This is the nut that holds a filter housing shut, opened every day by wet hands without tools.

Zero is the rim of the lower half; up is positive. The lower half carries M53 x 1.5 male thread from the rim down to -5.5, runs out to a 50 waist at -7, and has a 53 wide grip whose top is at -15.5. The upper half lands on the rim with a flange 51 in diameter, from 0 to +5. Above that its body is 47 in diameter up to +13, and the nut has to come on over it.

Pressure at 20 bar lifts the flange with 3.65 kN. Hand torque may reach 5 N m. Stay within 65 across, and leave the fingers room above the lower grip. Steam at 134 °C, dry heat at 180 °C. Yearly need: 2,000.

Most of a solid bar would be bored away here, so I turn the ring from thick 316 tube. The knurl is rolled first, while the wall is still backed, then the ring is bored and later electropolished.

A lip 5 thick, with a 47.3 bore, slides over the body and bears on the flange. Below it are a 3 mm relief of 53.3 for the threading tool and 8 mm of thread. Tight, the ring reaches from -6 to +10, so it comes free in four turns and leaves 9.5 above the lower grip.

The relief is the weak section: 1.55 thick under the knurl. Tension is 3,650 / 267 = 14 MPa. The flange pushes about 2.9 inboard of the wall, and if the wall took all that bending it would add some 150 MPa, still below the yield of about 205.

The upper 8 mm is raised to 57 and diamond knurled 0.3 deep for wet fingers; the rest is 56.3.

The part in FreeCAD (millimetres):

```python
"""Closing ring, lip up. Zero is its mouth, which lies 6 below the rim of the lower half when the ring is tight."""

import math

import FreeCAD as App
import Part
from FreeCAD import Vector

EDGE = 0.2  # break on edges that mate
KNURL_DEPTH = 0.3
THREAD_D = 53
TOP_D = 47
RING_D, RING_L, RING_CHAMFER = 56.3, 16, 0.6
KNURL_D, KNURL_Z = 57, 8
RING_KNURL = dict(d=KNURL_D, z0=KNURL_Z - 0.5, z1=RING_L, starts=160, helix=30)
LIP_D, LIP_T = TOP_D + 0.3, 5
RELIEF_D, RELIEF_L = THREAD_D + 0.3, 3


def outline(*corners):
    """Half section of a turned piece, from corners (diameter, z)."""
    points = [Vector(d / 2, 0, z) for d, z in corners]
    return Part.Face(Part.makePolygon(points + points[:1]))


def knurl(d, z0, z1, starts, helix):
    """What a diamond knurl takes from a band: a sleeve lined with the flanks of its pyramids."""
    rise = math.pi * d / starts / math.tan(math.radians(helix)) / 2
    rows = math.ceil((z1 - z0) / rise) + 2

    def node(i, j):  # points and roots alternate as on a chessboard
        r = d / 2 - (KNURL_DEPTH if (i + j) % 2 else 0.01)
        a = math.pi * i / starts
        return Vector(r * math.cos(a), r * math.sin(a), z0 + (j - 1) * rise)

    def polygon(points):
        return Part.makePolygon(points + points[:1])

    flanks = [Part.Face(polygon([node(i, j), node(i + side, j), node(i, j + k)]))
              for j in range(rows + 1) for i in range(j % 2, 2 * starts, 2)
              for side in (-1, 1) for k in (-1, 1) if 0 <= j + k <= rows]
    # the sleeve's outside stands clear of the band
    rims = [Part.Wire(Part.makeCircle(d / 2 + 1, Vector(0, 0, node(0, j).z))) for j in (0, rows)]
    ends = [Part.Face([rim, polygon([node(i, j) for i in range(2 * starts)])], "Part::FaceMakerBullseye")
            for rim, j in zip(rims, (0, rows))]
    outside = rims[0].Edges[0].extrude(Vector(0, 0, rows * rise))
    return Part.Solid(Part.Shell(flanks + ends + [outside]))


knurled = True

lip = RING_L - LIP_T
half = outline((THREAD_D, EDGE), (THREAD_D + 2 * EDGE, 0),
               (RING_D - 2 * RING_CHAMFER, 0), (RING_D, RING_CHAMFER),
               (RING_D, KNURL_Z - (KNURL_D - RING_D) / 2), (KNURL_D, KNURL_Z),
               (KNURL_D, RING_L - RING_CHAMFER), (KNURL_D - 2 * RING_CHAMFER, RING_L),
               (LIP_D + 2 * EDGE, RING_L), (LIP_D, RING_L - EDGE),
               (LIP_D, lip + EDGE), (LIP_D + 2 * EDGE, lip),
               (RELIEF_D, lip), (RELIEF_D, lip - RELIEF_L), (THREAD_D, lip - RELIEF_L))
ring = half.revolve(Vector(0, 0, 0), Vector(0, 0, 1), 360)
if knurled:
    ring = ring.cut(knurl(**RING_KNURL))

result = ring
Part.show(result)
```
